- Gives a robot's cable bundle a fixed point to be tied to. One design serves three places: inside the base, under its deck, on the turret and on the elbow.
- Datum: the mounting face and the line through two M6 screws, 34 mm apart.
- Base: a 72 mm bundle runs parallel to the screw line, from 42 mm behind it to 30 mm ahead, and from 47 to 119 mm off the face.
- Elbow: a 50 mm sleeve starts 39 mm ahead of the screws. Turret: a bundle starts about 50 mm ahead.
- Ties are 3 mm thick.
- Pull on the ties: up to 100 N in any direction, as the joints twist the cables.
- Grease mist and dust.
- Three in each robot: 1,800 a year.

The three places leave one common gap for a tying face: between 30 and 39 mm ahead of the screws. An upright leg from 30.5 to 33.5 mm fits all of them, with the bundle behind it in the base and in front of it elsewhere.

So it is a plain angle, laser-cut from 3 mm S235 and bent once, with a 3 mm inner radius. The upright is 80 mm high and 64 mm wide, enough for a tie to go right round it. Two 7 mm holes, 42 mm apart, let a tie pass through instead and keep it from sliding off. Left sharp from the laser, the cut edges would saw at the ties as the cables twist. So the blank is tumbled before it is bent, until its edges, those of the holes too, are rounded by 0.3 mm.

A 100 N pull at the top bends the foot with 8 Nm. Beside the two 6.6 mm screw holes 50.8 mm of the 64 mm width is left: 8,000 / (50.8 × 9 / 6) = 105 MPa, under half the yield of S235.

The model, in build123d:

```python
"""Harness bracket. The mounting face is z = 0; x starts at the free end of the foot, so the line through the screws is at x = 16."""

from collections import namedtuple
from build123d import *

def spot(way, level, point=(0, 0)):
    k = "XYZ".index(way[-1])
    return Vector(*point[:k], level, *point[k:2])


def facing(way, level, point=(0, 0)):
    """The plane at that level which looks along way, such as "-Y"."""
    return Plane(spot(way, level, point), x_dir=(0, 1, 0) if way[-1] == "X" else (1, 0, 0), z_dir=spot(way, -1 if way[0] == "-" else 1))


def anticlockwise(points):
    return points if sum(a[0] * b[1] - a[1] * b[0] for a, b in zip(points, [*points[1:], points[0]])) > 0 else points[::-1]


def outline(points):
    with BuildSketch() as sketch:
        Polygon(*[p[:2] for p in anticlockwise(points)], align=None)
        for x, y, r in (p for p in points if len(p) > 2):
            fillet(sketch.vertices().sort_by_distance((x, y, 0))[0], r)
    return sketch.sketch


def prism(points, axis, start, end, draft=0, edge=0):
    """The outline at start, drawn out to end with draft and a rounded far edge."""
    plane = facing(("+" if end > start else "-") + axis, start)
    flat = [(*tuple(plane.to_local_coords(spot(axis, start, p)))[:2], *p[2:]) for p in points]
    with BuildPart() as body:
        extrude(outline(flat), amount=abs(end - start), dir=(0, 0, 1), taper=draft)
        if edge:
            fillet(body.faces().sort_by(Axis.Z)[-1].edges(), edge)
    return body.part.moved(plane.location)


BRACKET_SPAN, BRACKET_HOLE = 17, 16  # the screws of a harness bracket: from its middle, and from the end of its foot
EDGE_BREAK = 0.3  # radius on all cut edges, by tumbling the blank before it is bent: the ties bear on them
Strip = namedtuple("Strip", "path t width holes")
BRACKET = Strip([(0, 1.5), (48, 1.5), (48, 80)], 3, 64, [*[(0, BRACKET_HOLE, y, 6.6) for y in (-BRACKET_SPAN, BRACKET_SPAN)], (1, 24, 0, 7), (1, 66, 0, 7)])
strip = BRACKET

path = [Vector(*p) for p in strip.path]
ways = [(b - a).normalized() for a, b in zip(path, path[1:])]
normals = [Vector(-w.Y, w.X) for w in ways]
sides = []
for side in (1, -1):
    edge = [tuple(path[0] + normals[0] * (side * strip.t / 2))[:2]]
    for p, before, after, way in zip(path[1:], normals, normals[1:], ways[1:]):
        inner = side * before.dot(way) > 0
        edge.append((*tuple(p + (before + after) * (side * strip.t / 2 / (1 + before.dot(after))))[:2], strip.t * (1 if inner else 2)))
    sides.append([*edge, tuple(path[-1] + normals[-1] * (side * strip.t / 2))[:2]])
with BuildPart() as part:
    add(prism(sides[0] + sides[1][::-1], "Y", -strip.width / 2, strip.width / 2))
    for leg, along, across, d in strip.holes:
        at = path[leg] + ways[leg] * along
        with Locations(Plane((at.X, across, at.Y), z_dir=(normals[leg].X, 0, normals[leg].Y))):
            Cylinder(d / 2, 2 * strip.t, mode=Mode.SUBTRACT)
    cut = [*part.faces().filter_by(Axis.Y), part.faces().sort_by(Axis.X)[0], part.faces().sort_by(Axis.Z)[-1]]  # the two sides and the two ends
    fillet([*part.edges().filter_by(GeomType.CIRCLE), *[e for face in cut for e in face.edges()]], EDGE_BREAK)

result = part.part
```
